At the foot of a floor scrubber's folded step, each hinge needs a soft cover against knocks from behind. It is fixed to the outer face of the step's steel panel, which lies 11 mm behind the hinge pin's axis and ends 11 mm above it; the hinge plates reach 10 mm round the pin, between 193 and 222 mm from the machine's middle. As the step folds down through 90 degrees, the cover must pass beside a charging contact whose side is 146 mm from the middle. It gets wet with cleaning water, and 600 are needed a year.

Nothing here needs a moulded shape, so the pad is a plain rectangle die-cut from 8 mm EPDM sheet and glued to the panel. EPDM stands water and detergent, and a cutting die costs very little.

The pad is 79 mm wide, from 149 to 228 mm off the middle. That covers both hinge plates and leaves 3 mm beside the charging contact as the step comes down. It is 42 mm high: 26 mm are glued to the panel, and 16 mm hang below its edge, over the pin.

The hanging part swings round the hinge plates. Its back is 11 mm from the pin's axis and the plates reach about 10, so it clears them by just under 1 mm. The corners have 3 mm radii, which are less likely to lift. A rectangle has no hand, so one pad fits left and right.

CAD program (OpenSCAD, mm):

```openscad
// Step pad. x from its left edge, y forward from its glued face, z up from the floor: the panel's edge is at 156, the pin's axis at 145.

$fn = 96;

PAD_X = [149, 228];
PAD_Z = [140, 182];

module oblong(u0, u1, v0, v1, radius = 0) {
    translate([u0, v0])
        offset(r = radius)
            offset(delta = -radius)
                square([u1 - u0, v1 - v0]);
}

// Extrudes a profile in (x, z) along y.
module prism_y(start, end) {
    translate([0, end, 0])
        rotate([90, 0, 0])
            linear_extrude(end - start)
                children();
}

prism_y(-8, 0)
    oblong(0, PAD_X[1] - PAD_X[0], PAD_Z[0], PAD_Z[1], 3);
```
